Two dummy headlamps go on the nose of a tin toy coach, 200,000 a year. They have to look like bright, ringed lamps and sit tight on the panel, and one piece should fit left and right.

Datum: the lamp's centre on the panel's skin, 26 mm to either side of the coach's centre line.
- The nose is 0.25 mm painted sheet, with its back open during assembly. It is bowed at 170 mm radius, but 0.7 mm outboard of the lamp's centre it turns into a corner of 17 mm radius.
- A trim strip begins 8.5 mm above the centre and the bumper 9.5 mm below it.
- The bumper stands 6.7 mm ahead of the nose and takes the knocks.
- Fingers will pick at the lamp, and it is wiped with a damp cloth.

The lamp straddles the start of the corner, so a flat-bottomed cap would gape on its outer side. I draw a round cap from 0.25 mm DC01 steel, 11 mm across and 2.2 mm high, and trim its wall to the nose's own curve. The wall is about 0.7 mm deeper at the outboard edge. The trim is the same above and below the centre, so the piece fits the other side when turned half round.

A ring-shaped groove, 0.35 mm deep, separates a bright rim from the middle and makes it read as a lamp. The front edge is rounded to 0.8 mm.

The wall runs on as two tabs, at the top and the bottom, which go through the nose and fold behind it. The finish is nickel. Two tabs hold it against picking, but not against a hard pull.

CAD program (FreeCAD, mm):

```python
"""Headlamp. Its rim follows the nose round the corner."""

from math import asin, cos, sin, sqrt

import FreeCAD as App
import Part
from FreeCAD import Vector

TIN = 0.25
TAB_W = 3
TAB_LEG = 2.2
PLAY = 0.1  # between loose pressings and mouldings
SKIRT = 6  # the form's wall starts this far behind the skin, to be trimmed to the nose
EDGE_R = 0.8
WAIST_Z = 53
SIDE_FRONT = -124.5
NOSE_X = -145
END_HALF = 41
BOW_R = 170
CORNER_R = 17
HEADLAMP_D, HEADLAMP_H, HEADLAMP_Y, HEADLAMP_Z, HEADLAMP_RIM = 11, 2.2, 26, 27, 1.5
GROOVE_R, GROOVE_DEEP = 1.2, 0.35  # in the face of a headlamp
NOSE_L = SIDE_FRONT - NOSE_X


def make_tab(root, grip, t=TIN):
    """Tab that passes through grip of other pieces and is folded flat behind them."""

    def point(x, z):
        return Vector(root + x, -TAB_W / 2, z)

    def line(a, b):
        return Part.LineSegment(point(*a), point(*b)).toShape()

    def bend(a, r, b):
        middle = point(t - r / sqrt(2), t / 2 - grip - r / sqrt(2))
        return Part.Arc(point(*a), middle, point(*b)).toShape()

    outline = Part.Wire([
        line((-t / 2, t), (-t / 2, t / 2 - grip)),
        bend((-t / 2, t / 2 - grip), t * 1.5, (t, -grip - t)),
        line((t, -grip - t), (TAB_LEG, -grip - t)),
        line((TAB_LEG, -grip - t), (TAB_LEG, -grip)),
        line((TAB_LEG, -grip), (t, -grip)),
        bend((t, -grip), t / 2, (t / 2, t / 2 - grip)),
        line((t / 2, t / 2 - grip), (t / 2, t)),
        line((t / 2, t), (-t / 2, t)),
    ])
    return Part.Face(outline).extrude(Vector(0, TAB_W, 0))


def bowed_end(half, corner, back, height, inset=0):
    """Bowed end that points to -x."""
    flanks = Part.makeBox(
        2 * back, 2 * (half - inset), height, Vector(-back, -(half - inset), 0)
    )
    bow = Part.makeCylinder(BOW_R - inset, height, Vector(BOW_R, 0, 0))
    end = bow.common(flanks).Solids[0]
    corners = [
        e for e in end.Edges
        if e.BoundBox.ZLength > height / 2 and e.BoundBox.XMax < back / 2
    ]
    return end.makeFillet(corner - inset, corners)


def on_bow(y, z):
    """Frame on the nose's skin: z out of it, x up."""
    angle = asin(y / BOW_R)
    out = Vector(-cos(angle), sin(angle), 0)
    up = Vector(0, 0, 1)
    return App.Placement(
        Vector(BOW_R, 0, z) + out * BOW_R,
        App.Rotation(up, out.cross(up), out, "ZXY"),
    )


def headlamp_form(inset=0):
    groove = Part.makeTorus(
        HEADLAMP_D / 2 - HEADLAMP_RIM - GROOVE_DEEP,
        GROOVE_R + inset,
        Vector(0, 0, HEADLAMP_H + GROOVE_R - GROOVE_DEEP),
    )
    form = Part.makeCylinder(
        HEADLAMP_D / 2 - inset, SKIRT + HEADLAMP_H - inset, Vector(0, 0, -SKIRT)
    )
    rim = [e for e in form.Edges if e.BoundBox.ZMin > 0]
    return form.makeFillet(EDGE_R - inset, rim).cut(groove)


seat = bowed_end(END_HALF, CORNER_R, NOSE_L, WAIST_Z, -PLAY / 5)
seat.Placement = on_bow(-HEADLAMP_Y, HEADLAMP_Z).inverse()
tab = make_tab(HEADLAMP_D / 2 - TIN * 0.75, TIN + PLAY / 5)

# A round pressing whose wall ends on seat and runs on as two tabs.
result = (
    headlamp_form()
    .cut(headlamp_form(TIN))
    .cut(seat)
    .fuse(tab)
    .fuse(tab.rotated(Vector(0, 0, 0), Vector(0, 0, 1), 180))
    .removeSplitter()
)
Part.show(result)
```
